Design the large gear on the camshaft of a portable knotting machine. Motor and hand crank both drive the shaft through it.

- Both drives end in a 20-tooth pinion and must turn five times for one turn of the shaft.
- It meshes with two bronze idlers, module 1, 20 degrees, 8 mm wide: one of 34 teeth at 67 mm between centres, one of 58 teeth at 79 mm.
- The shaft is 12 mm, with a 4 mm key whose top is 7.5 mm from the axis. The gear is clamped between a cam's hub and a nut, 8 mm apart.
- Torque on the shaft: 0.7 N m in steady running, 2 N m at peak. Speed: up to 600 rpm.
- The machine is carried by hand, so spare weight counts.
- 300 a year are needed.

Five to one from 20 teeth gives 100 teeth, and both centre distances agree: (100 + 34) / 2 = 67 and (100 + 58) / 2 = 79. The wheel is 8 mm wide like its idlers, and flat, since the clamped space is also 8 mm.

At the 2 N m peak the tooth force is 2 / 0.05 = 40 N. On a tooth 8 mm wide that bends the root with about 11 MPa, so plain C45 needs no hardening here. It also runs well against bronze. The blank is laser cut and the teeth are hobbed, with 0.1 mm of backlash allowance.

A solid disc would weigh about half a kilogram. Six 22 mm holes on a 30 mm radius take out 143 g. They leave 8 mm between neighbours and 7.7 mm under the teeth, which is ample for 40 N. The bore has a 4 mm keyway.

The part in CadQuery (millimetres):

```python
"""Cam wheel."""

from math import acos, cos, degrees, pi, radians, sin, tan
import cadquery as cq

WHEEL_TEETH = 100
GEAR_W = 8
BACKLASH = 0.1
CAMSHAFT_D = 12
KEY_W = 4
KEY_TOP = CAMSHAFT_D / 2 + 1.8


def polar(r, angle):
    return r * cos(radians(angle)), r * sin(radians(angle))


def gear_outline(teeth, backlash=BACKLASH):
    """Involute teeth of module 1 and 20 degrees, with a tooth on the first axis."""
    pitch = teeth / 2
    pressure = radians(20)
    base, root, tip = pitch * cos(pressure), pitch - 1.25, pitch + 1

    def half(r):
        roll = acos(min(base / r, 1))
        return degrees(pi / 2 / teeth - backlash / 2 / pitch + tan(pressure) - pressure - tan(roll) + roll)

    radii = [root + (tip - root) * share for share in (0, 0.15, 0.4, 0.7, 1)]
    step = 360 / teeth
    profile = cq.Workplane("XY").moveTo(*polar(root, -half(root)))
    for k in range(teeth):
        mid = k * step
        rising = [polar(r, mid - half(r)) for r in radii[1:]]
        falling = [polar(r, mid + half(r)) for r in radii[-2::-1]]
        profile = (
            profile.spline(rising, includeCurrent=True)
            .threePointArc(polar(tip, mid), polar(tip, mid + half(tip)))
            .spline(falling, includeCurrent=True)
            .threePointArc(polar(root, mid + step / 2), polar(root, mid + step - half(root)))
        )
    return profile.close()


def keyed_bore():
    """12 H7 with a DIN 6885 keyway."""
    bore = cq.Workplane("XY").circle(CAMSHAFT_D / 2).extrude(GEAR_W)
    keyway = cq.Workplane("XY").box(KEY_TOP, KEY_W, GEAR_W, centered=(False, True, False))
    return bore.union(keyway)


def make_cam_wheel():
    return (
        gear_outline(WHEEL_TEETH)
        .extrude(GEAR_W)
        .faces(">Z")
        .workplane(origin=(0, 0, 0))
        .pushPoints([polar(30, 60 * k + 30) for k in range(6)])
        .hole(22)
        .cut(keyed_bore())
    )


result = make_cam_wheel()
```
